- Half frame in the engine bay of a welded aluminium boat: it ties bottom, side and deck together. 20 a year.
- Datum: centreline, and a baseline 8 mm under the inside of the keel.
- Bottom rises outward at 14 degrees. Engine bearer's outer face at 234 mm, its top at 134. Side plate at 647. Deck's underside at 857; the deck ends inboard at 488.
- A stringer, 4 mm thick and 50 high, runs through on the bottom from 440 to 444 mm.
- A cable bundle 26 wide and 94 high passes at 606 out and 640 up, and mustn't chafe.
- Inboard of 480, stay under 250 high, clear of machinery.
- Load: 20 kPa on the bottom, with frames 500 apart.
- Bilge water must drain past at both ends.

The frame must stiffen three plates yet leave the bay open, so it is a C: a foot on the bottom, an upright 80 mm wide at the side, and a knee out to the deck's edge. It is laser-cut from 3 mm 5052 and needs no bend, since the plates it is welded to act as its outer flange.

The slam gives 20 kPa x 0.5 m = 10 N/mm over a span of 426 mm, or about 76 N m at the middle if both ends hold. The stringer's notch falls just there and leaves 37 mm of web above it. Web and bottom plate act as a couple some 70 mm apart, so the web carries 1.1 kN, about 10 MPa. The held ends see twice the moment, 151 N m. At the bearer the drain cut leaves 44 mm of web, 37 mm from the bottom plate, so the web carries 4.1 kN there, about 31 MPa. Ends that gave freely would put 227 N m on the middle, about 29 MPa. These are means over the web's depth, and its free edge sees more. With 160 mm of bottom plate as flange, the section modulus is some 3.2 cm3 at the bearer and 5.9 cm3 at the middle, which gives about 47 and 38 MPa. Welded 5052 yields at some 65 MPa, so the frame holds either way.

The notch is 4.4 mm wide, so the stringer drops in freely. The cable slot, 40 x 130, leaves room for rubber trim on its edge and about 20 mm of metal on each side. Quarter-round cuts of 14 mm radius at both lower corners drain water and clear the weld beads.

The part in build123d (millimetres):

```python
"""Aft frame, drawn lying flat: x runs out from the centreline, y up from the baseline."""

from math import cos, radians, sin, tan
from build123d import *

T_BOTTOM = 4
T_SIDE = 3
T_SKIN = 2.5
KEEL_Z, DEADRISE, SIDE_X = 8, 14, 647
CREASE_Y, CREASE_Z, FORE_SLOPE, DECK_SLOPE = -2840, 775, 16.5, 2
FRAME_YS = (-500, -1000, -1500)
FRAME_WEB = 70
FRAME_KNEE = 120
LIMBER_R = 14
STRINGER_X = 440
STRINGER_H = 50
BEARER_X = 230
BEARER_Z = 134
HOUSE_FRONT_X, HOUSE_AFT_X, HOUSE_AFT_Y, PEAK = 573, 505, -60, (512, 795)
SILL_IN = 28
CABLE_HOLE_AT, CABLE_HOLE = (606, 640), (40, 130)
X = Vector(1, 0, 0)


def sind(angle):
    return sin(radians(angle))


def cosd(angle):
    return cos(radians(angle))


def tand(angle):
    return tan(radians(angle))


def buttock(x):
    """The plane at x, seen from port: its own x is the boat's y, its own y the boat's z."""
    return Plane.YZ.offset(x)


def station(y):
    """The plane at y, seen from ahead: its own x is the boat's x, its own y the boat's z."""
    return Plane.XZ.offset(-y)


def facing(a, b, c, outward):
    """The plane through three points, with its own x from a to b."""
    normal = (b - a).cross(c - a)
    return Plane(a, x_dir=b - a, z_dir=normal if normal.dot(outward) > 0 else -normal)


def meet(a, b, c):
    """The point that three planes share."""
    normals = [p.z_dir for p in (a, b, c)]
    terms = [normals[(k + 1) % 3].cross(normals[(k + 2) % 3]) * p.z_dir.dot(p.origin) for k, p in enumerate((a, b, c))]
    return (terms[0] + terms[1] + terms[2]) / normals[0].dot(normals[1].cross(normals[2]))


def over(plane, x, y):
    """The point of a sloping plane that lies plumb over x, y."""
    return meet(plane, buttock(x), station(y))


def point(plane, x, y, z=0):
    return plane.origin + plane.x_dir * x + plane.y_dir * y + plane.z_dir * z


def holes(diameter, points):
    """Round holes in the sketch at hand."""
    with Locations(*points):
        Circle(diameter / 2, mode=Mode.SUBTRACT)


FORE = Plane((0, CREASE_Y, CREASE_Z), x_dir=X, z_dir=(0, -sind(FORE_SLOPE), cosd(FORE_SLOPE)))
DECK = Plane((0, CREASE_Y, CREASE_Z), x_dir=X, z_dir=(0, -sind(DECK_SLOPE), cosd(DECK_SLOPE)))


def vee(x):
    return KEEL_Z + abs(x) * tand(DEADRISE)


SILL, HOUSE_FRONT = DECK.offset(T_SKIN), FORE.offset(T_SKIN)
SILL_TOP = SILL.offset(T_SKIN)
HOUSE_TOE, HOUSE_PEAK, HOUSE_HEEL = meet(SILL_TOP, HOUSE_FRONT, buttock(HOUSE_FRONT_X)), point(HOUSE_FRONT, *PEAK), over(SILL_TOP, HOUSE_AFT_X, HOUSE_AFT_Y)
HOUSE_SIDE = facing(HOUSE_TOE, HOUSE_HEEL, HOUSE_PEAK, X)


def house_x(y):
    """The half breadth of the deckhouse at its foot."""
    return meet(HOUSE_SIDE, SILL_TOP, station(y)).X


y = FRAME_YS[0]

inner, top, web = BEARER_X + T_BOTTOM, over(DECK, 0, y - T_SIDE).Z, SIDE_X - FRAME_WEB
with BuildPart() as plate:
    with BuildSketch():
        Polygon((inner, vee(inner)), (SIDE_X, vee(SIDE_X)), (SIDE_X, top), (house_x(y) - SILL_IN, top), (web - 10, top - FRAME_KNEE),
                (web - 10, vee(web) + FRAME_WEB + FRAME_KNEE), (web - FRAME_KNEE, vee(web - FRAME_KNEE) + FRAME_WEB + 20), (inner, BEARER_Z - 10), align=None)
        with Locations((STRINGER_X + T_BOTTOM / 2, vee(STRINGER_X + T_BOTTOM))):
            Rectangle(T_BOTTOM + 0.4, 2 * STRINGER_H + 1, mode=Mode.SUBTRACT)
        holes(2 * LIMBER_R, [(inner, vee(inner)), (SIDE_X, vee(SIDE_X))])
        with Locations(CABLE_HOLE_AT):
            SlotOverall(CABLE_HOLE[1], CABLE_HOLE[0], rotation=90, mode=Mode.SUBTRACT)
    extrude(amount=T_SIDE)

result = plate.part
```
